Workpieces made from drinking cups stand rim down on a moving deck and are held from inside their rim by a soft foam ring. The foam can't be fixed down firmly by itself. Design the hard middle that anchors it.

The ring has a 40 mm bore, is 61 mm across and 10 mm high, and stands on the deck round your piece. The deck is 8 mm thick, with a 2.1 mm hole on the ring's axis. Nothing may come through its underside.

The workpiece is 160 mm high and its rim, 66 mm across, rests on the deck. Wipers drag on it with 10 N at most, centred 80 mm up. It is pushed on and pulled off by hand many times. Paint may drip nearby. Quantity: one a year.

The core has to fill the foam's bore, give glue a surface and hold to the deck. A plywood disc, 40 mm in diameter and 5 mm thick, does that. It is glued to the lower half of the ring's bore, and the upper half stays free to give as the cup goes on.

One countersunk 3 × 12 mm wood screw in the middle holds it. With 5 mm in the disc, 7 mm is left for the deck, 1 mm short of its underside. The head sits flush.

The drag tries to tip the workpiece over its rim: 10 × 80 / 33 = 24 N of lift at the plug, a modest pull for the screw. Whether the foam grips the cup that hard is still to be tested.

The laser cuts the outline; the hole is then drilled and countersunk.

CAD program (FreeCAD, mm):

```python
"""Plug core."""

import FreeCAD as App
import Part
from FreeCAD import Vector

PLY = 5
PLUG_CORE_D = 40
FLOOR_SCREW = (3, 12, 2.1)
SCREW_PLAY = 0.2


def screw_seats(part, spots, top, screw):
    """Countersunk holes for wood screws in the open part."""
    for x, y in spots:
        hole = Part.makeCylinder((screw[0] + SCREW_PLAY) / 2, top, Vector(x, y, 0))
        # 90 degree countersink: as deep as its radius
        sink = Part.makeCone(0, screw[0], screw[0], Vector(x, y, top - screw[0]))
        part = part.cut(hole).cut(sink)
    return part


core = Part.makeCylinder(PLUG_CORE_D / 2, PLY)
core = screw_seats(core, [(0, 0)], PLY, FLOOR_SCREW)

result = core
Part.show(result)
```
